A controller is pushed through a door from the front. Four removable clips, put in place by hand from behind, must then hold it; that makes 40,000 clips a year.

Datum: rear edge of the keyhole at the case wall's outer face; u outward, v toward the door.

- The plastic wall is 2 mm thick and leans outward by 3° toward the door. Behind v -2 it is sunk 0.4 mm. At v 1 its outer face steps out to u 0.5.
- Keyhole: 6 mm wide from v 0 to 1.9, then 14 mm wide to v 4.1.
- Inside the wall, two ribs, 1.4 mm wide and centred 4 mm either side, run inward under the hook. Their tops lie at v 0.
- Two slots, 3 mm wide, are centred 9.5 mm either side, from v -9 to -3.
- The door's back lies at v 6 to 8. Its opening's edge is at u 1.4, or 2.1 when the case sits off centre.
- An M4 x 10 set screw turns in the clip and presses on the door with 100 N.

The cabinet is dry inside but may see condensation.

The screw pushes outside the wall while the hook holds inside it, so the clip is bent as well as pulled. I stamp it from 1.9 mm C45 in a progressive die, then tap, harden, temper and plate it with black zinc. The sheet gives the M4 thread 2.7 pitches.

A T-hook, 13 mm wide on a 5 mm neck, enters the keyhole's wide part and slides back behind the wall. If only its tip bears, the neck's root carries 100 N x 5.9 mm over 3.0 mm³, about 195 MPa.

Two legs, 19 mm apart, are bent down from the bridge. Their toes enter the slots and stop the clip turning with the screw. Their heels lean on the wall 12 mm behind the hook and take the tilting moment.

The hole sits at u 4.4, so the whole screw end meets the door even with the case off centre. It keeps 3.6 mm from the bends, which protects the thread.

CAD program (OpenSCAD, mm):

```openscad
/*
Fixing clip. Hooked on once the case is through the door. Its screw bears square on the door and draws the T-shaped hook to the end of its keyhole;
the heels lean on the case, and the toes in their slots keep it from turning
*/

$fn = 96;
eps = 0.01;

PLAY = 0.3;
DRAFT = 3;
BACK = [130, 214.6];
COVER_WALL = 2;
PANEL_DEPTH = 0.4;
SLOT_PITCH = 19;
SLOT_Z = 16.5;
CLIP_Y = 113;
CLIP_Z = 25.5;
CLIP_T = 1.9;
CLIP_BEND = 2.9;
CLIP_R = 0.5;
CLIP_IN = 3.5;
CLIP_OUT = 1.5;
CLIP_NOSE = 4.5;
CLIP_NOSE_W = 5;
HOOK_NECK = 5;
HOOK_W = 13;
HOOK_L = 3;
TOE_H = 3;
TOE_L = 4;
HEEL = 3;
JACK_D = 4;

// About the screw, with +y away from the case: half the bridge (x, y) from hook to nose, and a leg (y, z) below its bend.
function wall(z, depth) = BACK[1] / 2 + (CLIP_Z + z) * tan(DRAFT) - depth - CLIP_Y;

hook = wall(0, COVER_WALL);
toe = SLOT_Z + CLIP_R - CLIP_Z;
heel = SLOT_Z - HEEL - CLIP_Z;
seat = PANEL_DEPTH - PLAY / 2;
inner = [[HOOK_W / 2, hook - HOOK_L], [HOOK_W / 2, hook], [HOOK_NECK / 2, hook], [HOOK_NECK / 2, -CLIP_IN]];
outer = [[CLIP_NOSE_W, CLIP_OUT], [CLIP_NOSE_W / 2, CLIP_NOSE]];
leg = [[-CLIP_IN, toe + TOE_H], [-CLIP_IN - TOE_L, toe + TOE_H], [-CLIP_IN - TOE_L, toe], [wall(toe, seat), toe],
       [wall(heel, seat), heel], [wall(heel, seat) + HEEL, heel], [CLIP_OUT, -CLIP_BEND - 1]];

half = (SLOT_PITCH + CLIP_T) / 2;
depth = CLIP_Z - SLOT_Z + HEEL;
flat = half - CLIP_T - CLIP_BEND;

module rounded_rectangle(w, h, r) {
    offset(r = r) square([w - 2 * r, h - 2 * r], center = true);
}

// Rounds the outer corners, then the inner ones.
module fillet_corners(r) {
    offset(r = -r) offset(delta = r)
        offset(r = r) offset(delta = -r)
            children();
}

module bridge() {
    rotate([90, 0, 0])
        linear_extrude(2 * (CLIP_IN + TOE_L + 1), center = true)
            translate([0, -depth])
                difference() {
                    rounded_rectangle(2 * half, 2 * (depth + CLIP_T), CLIP_BEND + CLIP_T);
                    rounded_rectangle(2 * (half - CLIP_T), 2 * depth, CLIP_BEND);
                }
}

// Runs past the top of the bridge, so that only the corners of the legs are rounded.
module side() {
    top = CLIP_T + 2 * CLIP_R;
    rotate([90, 0, 90])
        linear_extrude(2 * (half + 1), center = true)
            fillet_corners(CLIP_R)
                polygon(concat([[-CLIP_IN, top]], leg, [[CLIP_OUT, top]]));
}

// Hook and nose are rounded; the ends at the bends are cut square.
module plan() {
    right = concat(inner, [[half, -CLIP_IN], [half, CLIP_OUT]], outer);
    left = [for (i = [len(right) - 1 : -1 : 0]) [-right[i][0], right[i][1]]];
    difference() {
        fillet_corners(CLIP_R) polygon(concat(right, left));
        for (m = [0, 1])
            mirror([m, 0])
                translate([flat, -CLIP_IN - eps])
                    square([half, CLIP_IN + CLIP_OUT + 2 * eps]);
    }
}

difference() {
    union() {
        intersection() {
            bridge();
            side();
        }
        linear_extrude(CLIP_T) plan();
    }
    translate([0, 0, -1]) cylinder(d = JACK_D, h = CLIP_T + 2);
}
```
